To switch a microscope between bright field and crossed polarisers, the user pushes a 16 x 2 mm polariser into a vertical light bundle 14 mm wide, or draws it out to leave an equal clear opening, with a click at both places. The carrier slides sideways in a slot 25 mm wide and 4 mm high, open below over its middle 18 mm, in a block that reaches 25 mm to the left and 27 mm to the right of the beam; the hand comes from the right, where the frame's side is 45 mm from the beam. Level with the beam, a ball plunger acts from the front wall (2.5 mm ball, 4 to 9 N over 0.8 mm, nose 0.37 mm behind the wall) and an M3 stop screw stands 1.4 mm out of the rear wall. We need 1,000 a year, and a careless 10 N push mustn't harm it.

I mill a flat slider from 6061, 24.9 x 3.9 mm in section, so it has 0.1 mm of play in its slot, both in width and in height. It is anodised black because it stands in the light path.

Both openings are 14.5 mm, so the bundle passes equally in either place. The polariser lies flush in a 16.1 mm recess on a 0.8 mm ledge. The openings are 17.5 mm apart, which leaves 2.2 mm of metal between recess and clear hole.

A 20.5 mm slot in the rear edge meets the 3 mm stop screw at both ends: 20.5 - 3 = 17.5 mm.

Two half-round notches, 1.1 mm wide, catch the ball. It leaves them at 26° plus 8.5° of friction, so the push is 5.3 x (tan 34.6° + 0.15), about 4.5 N.

The slider narrows to an 8 mm tab. Pushed in, this still stands 15.5 mm outside the frame.

CAD program (build123d, mm):

```python
"""Analyser slider."""

from build123d import *

CUT = Mode.SUBTRACT
UP = Rot(0, 0, 0)


def spots(xs, ys, zs, facing=UP):
    """Places on a grid, each with its z pointing out of the work."""
    return [Pos(x, y, z) * facing for x in xs for y in ys for z in zs]


def sunk(places, depth):
    return [p * Pos(0, 0, -depth) for p in places]


ANALYSER_W = 25
ANALYSER_T = 4
ANALYSER_PUSH = 17.5
CLICK_NOTCH = 1.1


def block(x0, x1, y0, y1, z0, z1, r=0, at=UP, mode=Mode.ADD):
    prism([(x0, y0), (x1, y0), (x1, y1), (x0, y1)], z0, z1, r, at, mode)


def prism(corners, z0, z1, r=0, at=UP, mode=Mode.ADD, taper=0):
    with BuildSketch(Plane(at).offset(z0)) as outline:
        Polygon(*corners, align=None)
        if r:
            fillet(outline.vertices(), r)
    extrude(outline.sketch, z1 - z0, dir=Plane(at).z_dir, taper=taper, mode=mode)


def holes(places, d, depth, above=0):
    with Locations(*sunk(places, (depth - above) / 2)):
        Cylinder(d / 2, depth + above, mode=CUT)


half, thick = ANALYSER_W / 2 - 0.05, ANALYSER_T - 0.1
with BuildPart() as slider:
    side = [(-9.5, half), (56, half), (66, 4), (78, 4)]
    prism([(x, -y) for x, y in side] + side[::-1], 0, thick, 3.5)
    holes(spots((0, ANALYSER_PUSH), [0], [thick]), 14.5, thick)
    holes([Pos(ANALYSER_PUSH, 0, thick)], 16.1, 2)
    holes(spots((0, ANALYSER_PUSH), [-half], [thick]), CLICK_NOTCH, thick)  # notches for the detent
    block(-1.5, ANALYSER_PUSH + 1.5, half - 3, 20, 0, thick, 1.6, mode=CUT)  # its ends meet the stop screw

result = slider.part
```
